On a suction head, a sensor looks down at the sheet from between two parallel cup bars. We need the piece that it hangs from. The bars' top faces are level. Each has an M3 thread on the line where the piece lies, and the bars can be set anywhere from 22 to 52 mm to each side of the head's middle. The sensor weighs 9 g, is 12 mm wide along the bars, and takes one M3 screw from above, in a thread 7 deep. It must go wherever a sheet's tab or edge calls for it. Nuts on the bars leave 18 mm free on one side of the line and 10 on the other. The head may brake at 50 m/s². 120 pieces a year.

Bars and sensor all move along the same line, so one long slot serves all three screws. I mill the link from 6061, 116 x 12 x 5. The slot is 3.4 wide, and its end centres lie 52 from the middle, so the bars can go fully out with 4.3 mm of metal left beyond the screws.

At 12 mm it is as wide as the sensor and stays clear of the nuts, with 4 mm to spare on the tighter side. The two webs are 4.3 x 5 each. The load is tiny: 9 g at 50 m/s² is 0.45 N. The thickness comes from the screws instead: an M3 x 10 passes 5 mm of link and has 5 left for the sensor's thread. Lying across both bars, the link also ties them together.

When the bars are set close, its ends stand out beyond them.

The model, in OpenSCAD:

```openscad
// Slotted link.

$fn = 96;

BAR_Y = 52;
LINK = [12, 116, 5];
CLEAR = 3.4;
CORNER_R = 2;
eps = 0.01;

wide = LINK[0];
long = LINK[1];
thick = LINK[2];

module rounded_rectangle(size, r) {
    offset(r = r)
        square([size[0] - 2 * r, size[1] - 2 * r], center = true);
}

// A through slot with round ends, between two centres [x, y].
module slot(start, end, width, height) {
    translate([0, 0, -eps])
        linear_extrude(height + 2 * eps)
            hull()
                for (p = [start, end])
                    translate(p) circle(d = width);
}

difference() {
    linear_extrude(thick)
        rounded_rectangle([wide, long], CORNER_R);
    slot([0, -BAR_Y], [0, BAR_Y], CLEAR, thick);
}
```
